Joins a drone's lift motor to its arm and houses the speed controller beneath. Datum: rotor axis crossing arm axis; x outward, z up.

- Tube: 40 to 40.15 mm, wall 1.2, ending at x = -68. The controller's supply and signal leads and, on four arms of six, an 8 mm spray hose come in through it. Top hole at x = -95 for an M4 locating screw whose dog ends 4 mm below its seat, short of the bore.
- Motor, 100 mm across, stands on z = 23: four M4 on a 42 mm circle at 45°. Its shaft screw needs 22 mm clear. Leads drop through a 13 mm grommet at x = -35; five air windows, 16 wide, fill the other 60° steps at radius 35.
- Controller: 70 x 36 x 18 mm, centred at x = -5 on a removable vented cover below. Leads loop out to y = 43.
- Lamp: 23.9 mm spigot, 4 long, facing outward.

Thrust 150 N, torque 5.7 N m; spray and knocks. 1,200 a year.

The controller and its looped leads need a room nearly as wide as the motor, so the mount is a pod open at the bottom, with a neck for the tube. It is milled from 6061-T6 bar and anodised.

The pod is an octagon 102 mm wide and 46 high, with 2 mm walls and a 2.5 mm deck. Inside it is 98 mm wide, but only 86 between the cover's lands, which leaves the leads at 43 no gap: they must be laid 2 mm further in, or they will chafe there. The deck has the motor's holes and five 16 mm air holes, so the motor draws air past the controller. Four lands, which run up to the deck, are tapped M3 at the bottom for the cover.

The neck holds 44 mm of tube in a 40.2 bore. It is slit on both sides, and four M3 screws close it evenly. The locating screw seats on the top face, 23 mm from the axis. Its dog ends at 19, 0.2 short of the tube's bore. The lamp's spigot enters a 24 mm hole in the nose.

The model, in build123d:

```python
"""Motor mount. The origin is where the rotor's axis crosses the tube's."""

import math
from build123d import *

def corners(x, y):
    return [(x, y), (-x, y), (-x, -y), (x, -y)]


ARM_D = 40
TUBE_PLAY, LEAD_IN = 0.2, 0.5  # the seats take drawn tube at its upper limit, +0.15 and anodised; their slits draw the play shut
ARM_BORE = ARM_D + TUBE_PLAY
TAP_DRILL = {3: 2.5, 4: 3.3, 5: 4.2, 8: 6.8}
CLEAR = {3: 3.4, 4: 4.5, 5: 5.5, 6: 6.6, 8: 8.4}
PITCH = {3: 0.5, 4: 0.7, 5: 0.8, 6: 1, 8: 1.25}
RIB_BLEND = 6.5
SLIT = 1.5
SAW_D = 40
MOUNT_H, MOUNT_W, MOUNT_NOSE, MOUNT_NOSE_W, MOUNT_FLAT = 46, 102, 61, 42, (-29, 31)
MOUNT_WALL, MOUNT_DECK, MOUNT_BACK, MOUNT_WAY = 2, 2.5, -64, 36
NECK_END, NECK_STOP, NECK_CHAMFER, NECK_CHAMFER_END, NECK_KEY = -112, -68, 12, -67, -95
FLANGE_W, FLANGE_H, FLANGE_SLIT_END, FLANGE_SAW_Y = 60, 12, -78, 39
NECK_SCREWS = [(x, y) for x in (-104, -86) for y in (-26.3, 26.3)]
NECK_BOSS_W, NECK_BOSS_H, NECK_BOSS_R = 6.4, 18, 3  # an upright boss round each clamp screw
COVER_SCREWS = [(x, y) for x in (-27, 29) for y in (-46.5, 46.5)]
LEAD_X = -35
LEAD_HOLE = 13
SHAFT_WAY = 22
LENS_SEAT = 24
MOTOR_BOLT_CIRCLE = 42
BASE_WINDOWS = 6
BASE_WINDOW_R = 35
BASE_WINDOW_W = 16
X = Vector(1, 0, 0)
Z = Vector(0, 0, 1)
UP = (Align.CENTER, Align.CENTER, Align.MIN)
CUT = Mode.SUBTRACT


def sin(degrees):
    return math.sin(math.radians(degrees))


def cos(degrees):
    return math.cos(math.radians(degrees))


def tan(degrees):
    return math.tan(math.radians(degrees))


def polar(radius, count, start=0):
    return [(radius * cos(start + k * 360 / count), radius * sin(start + k * 360 / count)) for k in range(count)]


def place(at, z=Z, x=None):
    return Plane(at, x_dir=x, z_dir=z).location


def outline(points):
    """A face through corners (x, y) or (x, y, radius)."""
    edges, runs = [], []
    for before, corner, after in zip(points[-1:] + points[:-1], points, points[1:] + points[:1]):
        p, radius = Vector(*corner[:2]), corner[2] if len(corner) > 2 else 0
        a, b = (Vector(*before[:2]) - p).normalized(), (Vector(*after[:2]) - p).normalized()
        half = math.acos(max(-1, min(1, a.dot(b)))) / 2
        reach = radius / math.tan(half) if radius else 0
        runs.append((p + a * reach, p + (a + b).normalized() * (radius / math.sin(half) - radius) if radius else None, p + b * reach))
    for (start, middle, end), following in zip(runs, runs[1:] + runs[:1]):
        if middle:
            edges.append(Edge.make_three_point_arc(start, middle, end))
        if (following[0] - end).length > 1e-6:
            edges.append(Edge.make_line(end, following[0]))
    face = Face(Wire(edges))
    return face if face.normal_at().Z > 0 else -face


def both_sides(half):
    """Corners mirrored about the x axis."""
    return half + [(x, -y, *r) for x, y, *r in half[::-1]]


def along_x(sketch, x0, x1, mode=Mode.ADD):
    extrude(Plane.YZ.offset(x0) * sketch, x1 - x0, dir=X, mode=mode)


def along_z(sketch, z0, z1, mode=Mode.ADD):
    extrude(Plane.XY.offset(z0) * sketch, z1 - z0, dir=Z, mode=mode)


def turned(profile, at=(0, 0, 0), axis=Z, mode=Mode.ADD):
    """Revolves corners (radius, height) about an axis."""
    revolve(place(at, axis) * (Plane.XZ * outline(profile)), Axis(at, axis), mode=mode)


def boss(at, axis, d, length, mode=Mode.ADD):
    with Locations(place(at, axis)):
        Cylinder(d / 2, length, align=UP, mode=mode)


def hole(at, axis, d, depth):
    boss(at, axis, d, depth, CUT)


def seat(at, axis, d, depth):
    """A bore with a lead-in."""
    turned([(0, 0), (d / 2 + LEAD_IN, 0), (d / 2, LEAD_IN), (d / 2, depth), (0, depth)], at, axis, CUT)


def drill_depth(size, depth):
    return depth + 3 * PITCH[size]


def tapped(at, axis, size, depth):
    """A blind thread, and the drilled hole that runs on under it."""
    core, end = TAP_DRILL[size] / 2, drill_depth(size, depth)
    turned([(0, 0), (size / 2, 0), (size / 2, depth), (core, depth), (core, end), (0, end + core * tan(31))], at, axis, CUT)


def saw_cut(start, end):
    """What a slitting saw sweeps between two places of its centre."""
    with BuildSketch() as sweep:
        SlotCenterPoint(((start[0] + end[0]) / 2, (start[1] + end[1]) / 2), end, SAW_D)
    return sweep.sketch


def key_hole(x, d=4):
    """For the screw that clocks an arm tube."""
    hole((x, 0, ARM_D / 2 - 4), Z, d, 8)


MOTOR_BOLTS = polar(MOTOR_BOLT_CIRCLE / 2, 4, 45)
AIR_HOLES = [p for p in polar(BASE_WINDOW_R, BASE_WINDOWS) if math.dist(p, (LEAD_X, 0)) > 1]  # the motor draws its air through the cover, past the controller


def mount_plan(neck_w, end):
    """The octagon, which runs out into a neck of that width."""
    w, blend = MOUNT_W / 2, MOUNT_FLAT[0] - (MOUNT_W - neck_w) / 2
    return outline(both_sides([(MOUNT_NOSE, MOUNT_NOSE_W / 2, 3), (MOUNT_FLAT[1], w, 3), (MOUNT_FLAT[0], w, 3), (blend, neck_w / 2, RIB_BLEND), (end, neck_w / 2)]))


def mount_room():  # with a land for each screw of the cover
    nose, w, r = MOUNT_NOSE - MOUNT_WALL, MOUNT_W / 2 - MOUNT_WALL, RIB_BLEND
    return outline(both_sides([(nose, 20, r), (36, 43, r), (25, 43, 3), (19, w, r), (-17, w, r), (-23, 43, 3), (-34, 43, r), (-56, 20.5, 3), (MOUNT_BACK, 20.5, r)]))


def neck_boss(x, y):
    """Its plan, which blends into the neck's side."""
    side, w, r = math.copysign(1, y), NECK_BOSS_W / 2, NECK_BOSS_R
    foot, wall, end = side * (MOUNT_H / 2 - 1), side * MOUNT_H / 2, y + side * w
    half = [(w + r + 0.5, foot), (w + r + 0.5, wall), (w, wall, r), (w, end, r)]
    return outline([(x + u, *rest) for u, *rest in half] + [(x - u, *rest) for u, *rest in half[::-1]])


h, c = MOUNT_H / 2, NECK_CHAMFER
with BuildPart() as part:
    along_z(mount_plan(MOUNT_H, NECK_END), -h, h)
    for y, z in corners(1, 1):
        along_x(outline([(y * (h - c), z * h), (y * h, z * h), (y * h, z * (h - c))]), NECK_END, NECK_CHAMFER_END, CUT)
    along_z(mount_plan(FLANGE_W, NECK_END), -FLANGE_H / 2, FLANGE_H / 2)
    for x, y in NECK_SCREWS:
        along_z(neck_boss(x, y), -NECK_BOSS_H / 2, NECK_BOSS_H / 2)
    along_z(mount_room(), -h, h - MOUNT_DECK, CUT)
    seat((NECK_END, 0, 0), X, ARM_BORE, NECK_STOP - NECK_END)
    hole((NECK_STOP, 0, 0), X, MOUNT_WAY, MOUNT_BACK - NECK_STOP + 2)
    hole((MOUNT_NOSE, 0, 0), -X, LENS_SEAT, 5)
    for side in (-1, 1):
        along_z(saw_cut((NECK_END - SAW_D, side * FLANGE_SAW_Y), (FLANGE_SLIT_END, side * FLANGE_SAW_Y)), -SLIT / 2, SLIT / 2, CUT)
    for x, y in NECK_SCREWS:
        hole((x, y, 0), Z, CLEAR[3], NECK_BOSS_H / 2)
        hole((x, y, 0), -Z, 3, NECK_BOSS_H / 2)
    for x, y in COVER_SCREWS:
        tapped((x, y, -h), Z, 3, 8)
    with BuildSketch(Plane.XY.offset(h)):
        Circle(SHAFT_WAY / 2)
        with Locations(*MOTOR_BOLTS):
            Circle(CLEAR[4] / 2)
        with Locations((LEAD_X, 0)):
            Circle(LEAD_HOLE / 2)
        with Locations(*AIR_HOLES):
            Circle(BASE_WINDOW_W / 2)
    extrude(amount=-MOUNT_DECK, mode=CUT)
    key_hole(NECK_KEY)

result = part.part
```
